Please design the axle for the wheels of a lift carriage: guide rollers and a chain sprocket, all on the same bearings.

Distances run inward from the outer wall's outside face. The wall is 15 mm thick with a 50 mm reamed hole. The wheel set fills 80 to 160: two bearings, 40 bore and 18 wide, at its ends, and a sleeve between their inner rings. A fixed boss with a 34 mm reamed hole, in line with the first, fills 160 to 231. Fixed bolt ends pass at 246, so stay short of them.

The axle goes in from outside. It must clamp the inner rings, and let a fitter shift the wheel at least 1.5 mm either way to set its play on the track. The sprocket is the worst case, with 16.6 kN across the axle. Ten in each machine, 100 a year.

Turning the axle is the simplest way to shift the wheel, so the bearing seat is 2 mm off the axis of the two journals. The diameters step down inward (50, 40, 34, M30), and everything passes in from outside.

The 50 mm journal's shoulder bears on the outboard bearing's inner ring. A locknut on the M30 × 1.5 thread pulls the set against the boss. The seat is 79.5 mm long for an 80 mm set, and the head stays 1 mm off the wall, so neither stops the clamping. The thread ends at 239 mm, 7 short of the bolts.

With 16.6 kN shared by the bearings, bending at the 40 mm seat and the 34 mm neck is about 90 MPa, low for 42CrMo4.

It is turned from hexagon bar, which leaves a 55 mm head for the spanner. The eccentric seat is turned in an offset setting. Running fits are 0.04 mm under the holes.

CAD program (build123d, mm):

```python
"""Axle. It hangs under its head at Z = 0, which is 1 mm outside the outer wall's outside face; inward is -Z. The 50 mm journal lies in the outer wall and the 34 mm pilot in the boss; the nut draws the bearings against the boss."""

from build123d import *

PLATE = 15
EDGE = 0.5  # lead-in chamfers
COLUMN_X = 2690
CHEEK_OUT = 2795
ROLLER = (100, 80)
BEARING = (40, 80, 18)
ECCENTRIC, JOURNAL, AXLE_PILOT, AXLE_THREAD, AXLE_PLAY = 2, 50, 34, 30, 0.04
AXLE_HEAD = (55, 14, 61)
AXLE_RELIEF = (27.6, 3)
AXLE_GAP = 1
AXLE_DRAW = 0.5
AXLE_X = CHEEK_OUT + PLATE + AXLE_GAP
JOURNAL_L, AXLE_L, AXLE_STUD = AXLE_X - COLUMN_X - ROLLER[1] / 2, 240, 15
SEAT_L, SEAT_EDGE = ROLLER[1] - AXLE_DRAW, 0.8

journal, seat, pilot = ((d - AXLE_PLAY) / 2 for d in (JOURNAL, BEARING[0], AXLE_PILOT))
thread, (neck, relief), shoulder = AXLE_THREAD / 2, AXLE_RELIEF, AXLE_STUD - AXLE_L
with BuildPart() as axle:
    with BuildSketch(Plane.XZ):
        Polygon((0, -AXLE_L), (thread - 1.5, -AXLE_L), (thread, 1.5 - AXLE_L), (thread, shoulder - relief), (neck / 2, shoulder - relief), (neck / 2, shoulder),
                (pilot - 1, shoulder), (pilot, shoulder + 1), (pilot, -JOURNAL_L), (journal - EDGE, -JOURNAL_L), (journal, EDGE - JOURNAL_L), (journal, 0),
                (AXLE_HEAD[2] / 2, 0), (AXLE_HEAD[2] / 2, AXLE_HEAD[1]), (0, AXLE_HEAD[1]), align=None)
    revolve(axis=Axis.Z)
    with BuildSketch(Plane.XZ):
        with Locations((ECCENTRIC, -JOURNAL_L)):
            Polygon((0, -SEAT_L), (seat - SEAT_EDGE, -SEAT_L), (seat, SEAT_EDGE - SEAT_L), (seat, 0), (0, 0), align=None)
    revolve(axis=Axis((ECCENTRIC, 0, 0), (0, 0, 1)))
    with BuildSketch():
        Circle(AXLE_HEAD[2])
        RegularPolygon(AXLE_HEAD[0] / 2, 6, major_radius=False, mode=Mode.SUBTRACT)
    extrude(amount=AXLE_HEAD[1], mode=Mode.SUBTRACT)

result = axle.part
```
